In a waterjet's shut-off valve, this part closes the air cylinder from below, guides the piston's rod and holds down the high-pressure seal. Heights count from the shim it presses on, a ring of 10 x 16 mm. The valve body's M18 x 1.5 thread surrounds it up to 10 mm. The cylinder's cap begins at 15 mm with an M80 x 1.5 thread, 9 deep, then a 76 mm bore. The 12 mm rod passes through the middle; the piston's underside rests at 30 mm, and air leaves the rod by a 2.5 mm cross hole at 27.5 mm. The seal pushes up with 10.5 kN, springs pull the cap away with 2.1 kN, and air reaches 8 bar. Forty a year, in spray.

Both threads, the spigot and the rod's guide must share one axis, so I turn them from 6061 bar. Anodising keeps off corrosion.

The M18 end is threaded for 8 mm and stands on the shim. The 28 mm neck starts at 10.5, half a millimetre above the valve body, so the shim takes the load and the neck doesn't. The seal's 10.5 kN bears on a ring from 13 to 16 mm, 68 mm², at 154 MPa of a yield near 275. At the thread's relief, 15.7 over a 12 mm bore leaves 80 mm² for the springs' 2.1 kN, or 26 MPa.

Above the M80 thread a 5 mm spigot carries an O-ring against the 76 mm bore. Its top stops 1 mm under the piston. The rod's cross hole lies below that top, so a well 20 mm wide and 4 deep lets the air out. Two 4 mm holes underneath take a pin spanner.

The model, in CadQuery:

```python
"""Actuator lid."""

import math
import cadquery as cq

EDGE = 0.5  # lead-in chamfers
VALVE_Z = 149
VALVE_RING = (16, 48.5, 3)
LIFT_SHIM = (10, 16, 0.5)  # under the lid; chosen from 0.1 to 1 at assembly, to set the lift within 0.05 and the springs' force with it
CAP_Z = 216
CAP_THREAD, CYLINDER_D, LID_SPIGOT, LID_NECK, LID_WELL, SPANNER_HOLES = (80, 9), 76, 5, (28, 4.5), (20, 4), (4, 56, 4)
ROD = (12, 26)
LID_Z = VALVE_Z + VALVE_RING[1] + VALVE_RING[2] + LIFT_SHIM[2]
LID_FLANGE = CAP_Z - LID_Z
LID_L = LID_FLANGE + CAP_THREAD[1] + LID_SPIGOT


def steps(start, *levels, chamfer=EDGE, inside=False):
    """A turned outline as (diameter, z): each level is a diameter and the z where it ends. Outer corners get a chamfer."""
    points, low, way = [], start, -1 if inside else 1
    for k, (d, high) in enumerate(levels):
        rises = [way * (d - levels[j][0]) if 0 <= j < len(levels) else math.inf for j in (k - 1, k + 1)]
        a, b = (chamfer if rise > 2.5 * chamfer and high - low > 2.5 * chamfer else 0 for rise in rises)
        points += [(d - way * 2 * a, low)] * bool(a) + [(d, low + a), (d, high - b)] + [(d - way * 2 * b, high)] * bool(b)
        low = high
    return points


def groove(d, start, width):
    """The ring to cut for a groove with a floor of diameter d."""
    return cq.Workplane("XY", origin=(0, 0, start)).circle(d / 2 + 20).circle(d / 2).extrude(width)


LID_OUTSIDE = steps(0, (18, LID_FLANGE - LID_NECK[1]), (LID_NECK[0], LID_FLANGE), (CAP_THREAD[0], LID_FLANGE + CAP_THREAD[1]), (CYLINDER_D - 0.1, LID_L))
LID_INSIDE = steps(0, (ROD[0], LID_L - LID_WELL[1]), (LID_WELL[0], LID_L), inside=True)
LID_RELIEF = (15.7, LID_FLANGE - LID_NECK[1] - 2.5, 2.5)
LID_GROOVE = (CYLINDER_D - 4, LID_L - 4.3, 3.15)

spanner_holes = (
    cq.Workplane("XY", origin=(0, 0, LID_FLANGE))
    .rarray(SPANNER_HOLES[1], 1, 2, 1)
    .circle(SPANNER_HOLES[0] / 2)
    .extrude(SPANNER_HOLES[2])
)

lid = (
    cq.Workplane("XZ")
    .polyline([(d / 2, z) for d, z in LID_OUTSIDE + LID_INSIDE[::-1]])
    .close()
    .revolve(360, (0, 0), (0, 1))
    .cut(groove(*LID_RELIEF))
    .cut(groove(*LID_GROOVE))
    .cut(spanner_holes)
)

result = lid
```
